- Needed: 600,000 a year. Each toy has two gear trains, and the same piece must serve as the first, second and third gear in both.
- Job: takes the drive from a small pinion and passes it on, 3 to 1 slower at each mesh.
- Datum: its own inner end, along a fixed 2 mm steel pin.
- Driven by a 10-tooth pinion, module 0.5, 20°, shift +0.3, at 10.1 mm between centres.
- Drives a 30-tooth wheel, shift -0.1, also at 10.1 mm. That wheel starts at 2.5 mm and is 2 mm wide, or 3 mm at the last mesh.
- Room along the pin: 5.5 mm in all.
- Worst tooth load: 16 N at the last mesh. Fastest: 2,400 rpm, lightly greased.

One piece for all three places means the strongest duty sets the size, and a single mould with many cavities makes the lot. It has a wheel of 30 teeth, 2 mm wide, with a pinion of 10 teeth rising 3.2 mm from it. The next wheel starts at 2.5, so it clears this one's face by 0.5 mm. At the last mesh 2.7 mm of the pinion is engaged, and the 16 N comes to about 6 N per mm of width.

Shifts of -0.1 on the wheel and +0.3 on the pinion suit the mates and strengthen the weak small teeth. The wheel's teeth are thinned by 0.08 mm for backlash, so moulding scatter doesn't jam the train.

The bore is 2.1 mm and turns freely on the pin, with about 1 mm of wall under the pinion's roots. Acetal runs on steel with little grease. The length of 5.2 mm leaves 0.3 mm of end play.

CAD program (CadQuery, mm):

```python
"""Compound gear."""

import math
import cadquery as cq

LEAD_IN = 0.3
MODULE = 0.5
PRESSURE = 20
PINION_TEETH, WHEEL_TEETH = 10, 30
PINION_SHIFT, WHEEL_SHIFT, BACKLASH = 0.3, -0.1, 0.08  # the backlash comes off the wheels
WHEEL_W = 2
PINION_W = 3.2
PIN_BORE = 2.1


def gear_outline(teeth, shift, thinning=0.0):
    """Involute teeth, the first on +x."""
    alpha, pitch = math.radians(PRESSURE), MODULE * teeth / 2
    base, root, tip = pitch * math.cos(alpha), pitch - MODULE * (1.25 - shift), pitch + MODULE * (1 + shift)
    thick = MODULE * (math.pi / 2 + 2 * shift * math.tan(alpha)) - thinning

    def point(r, side, tooth):
        roll = math.acos(min(base / r, 1))
        half = thick / (2 * pitch) + math.tan(alpha) - alpha - math.tan(roll) + roll
        angle = 2 * math.pi * tooth / teeth + side * half
        return (r * math.cos(angle), r * math.sin(angle))

    radii = [base + (tip - base) * (k / 4) ** 1.5 for k in range(5)]
    outline = cq.Workplane("XY").moveTo(*point(root, -1, 0))
    for k in range(teeth):
        up, down = [point(r, -1, k) for r in radii], [point(r, 1, k) for r in radii[::-1]]
        outline = (
            outline.lineTo(*up[0])
            .spline(up[1:], includeCurrent=True)
            .threePointArc(point(tip, 0, k), down[0])
            .spline(down[1:], includeCurrent=True)
            .lineTo(*point(root, 1, k))
            .threePointArc(point(root, 0, k + 0.5), point(root, -1, k + 1))
        )
    return outline.close()


def make_compound_gear():
    wheel = gear_outline(WHEEL_TEETH, WHEEL_SHIFT, BACKLASH).extrude(WHEEL_W)
    pinion = gear_outline(PINION_TEETH, PINION_SHIFT).extrude(WHEEL_W + PINION_W)
    bore = cq.Workplane("XY").circle(PIN_BORE / 2).extrude(WHEEL_W + PINION_W)
    return (
        wheel.union(pinion)
        .cut(bore)
        .faces("<Z")
        .edges(cq.selectors.RadiusNthSelector(0))
        .chamfer(LEAD_IN)
    )


result = make_compound_gear()
```
